- Horizontal shelf that divides a control cabinet and carries its electrical panel.
- Datum: the cabinet's middle across, and the front sheet's inner face.
- Room between the sheets: 897 wide, 747 deep, with a 40 mm square post in each corner.
- Rails 40 wide support it along both sides and the rear. The front sheet is welded to its front edge. An upright partition reaches up to its underside, 137 left of the middle and from the front to 558.5 back, and is welded to what sheet lies over it.
- Panel: 740 x 370, centred 513.5 back, with M4 screws at 726 x 280. Nuts and a cable slot under it need 692 of width, and reach 168 behind its centre.
- Drawer runners stand on the first 304 from the front.
- Two 40 mm posts stand over the side rails, centred 368.5 back, with about 300 N each.
- Panel with its equipment: 100 N.
- Indoors; one per machine, 120 a year.

The two loaded posts stand over rails, and the front sheet and the partition hold up the span between the side rails, so this can be a flat sheet: 2 mm DC01, laser cut, with no folds, then powder coated with the frame it is welded into.

The outline fills the 897 x 747 room. Corner notches of 40.5 leave 0.5 beside each post, so that the sheet drops between them.

A window of 710 x 340 lies under the panel. It clears the nuts and the cable slot, and leaves the panel a 15 mm lap on every side. Its front edge is 343.5 back, behind the drawer runners, whose area stays whole. The partition's weld ends at that edge; the rest of the partition runs on under the window.

Four 5.4 holes take pressed-in M4 nuts, so the panel is screwed down from above without a hand underneath. They sit beside the window with 5.3 mm of sheet between hole and edge.

CAD program (build123d, mm):

```python
"""Deck. The origin is the middle of its underside, 373.5 behind the front sheet's inner face, with y to the rear.
DRIVE_AT is measured from the cabinet's outer left front corner, 1.5 in front of that face."""

from build123d import *

BOTH = (-1, 1)
DEPTH = 750
SKIN = 1.5
THICK_SHEET = 2
TUBE = 40
CLINCH_HOLE = 5.4  # for an M4 self-clinching nut
CABINET_W = 900
DRIVE_AT = (450, 515)
DRIVE_PANEL = (740, 370)
DRIVE_SCREWS = (726, 280)


def grid(a, b):
    """The four corners of a hole pattern a by b."""
    return [(i * a / 2, k * b / 2) for i in BOTH for k in BOTH]


def outline(*corners):
    """A sketch through (x, y) or (x, y, radius) corners, counter-clockwise."""
    with BuildSketch() as sketch:
        Polygon(*[c[:2] for c in corners], align=None)
        for c in corners:
            if len(c) > 2:
                fillet(sketch.vertices().sort_by_distance((*c[:2], 0))[0], c[2])
    return sketch.sketch


def symmetric(*half):
    """The corners of a right half, from the bottom up, and their mirror images."""
    return [*half, *[(-c[0], *c[1:]) for c in reversed(half)]]


def holes(points, d):
    """Round holes in the open sketch."""
    with Locations(*points):
        Circle(d / 2, mode=Mode.SUBTRACT)


def windows(points, w, h, r=2):
    """Openings in the open sketch."""
    with Locations(*points):
        RectangleRounded(w, h, r, mode=Mode.SUBTRACT)


def between_posts(notch_x, notch_y, width=CABINET_W):
    """A frame's inside, less its corners."""
    x, y = width / 2 - SKIN, DEPTH / 2 - SKIN
    return outline(*symmetric((x - notch_x, -y), (x - notch_x, notch_y - y), (x, notch_y - y), (x, y - notch_y), (x - notch_x, y - notch_y), (x - notch_x, y)))


y = DRIVE_AT[1] - DEPTH / 2
with BuildPart() as part:
    with BuildSketch():
        add(between_posts(TUBE + 0.5, TUBE + 0.5))
        windows([(0, y)], DRIVE_PANEL[0] - 30, DRIVE_PANEL[1] - 30, 5)
        holes([(a, y + b) for a, b in grid(*DRIVE_SCREWS)], CLINCH_HOLE)
    extrude(amount=THICK_SHEET)

result = part.part
```
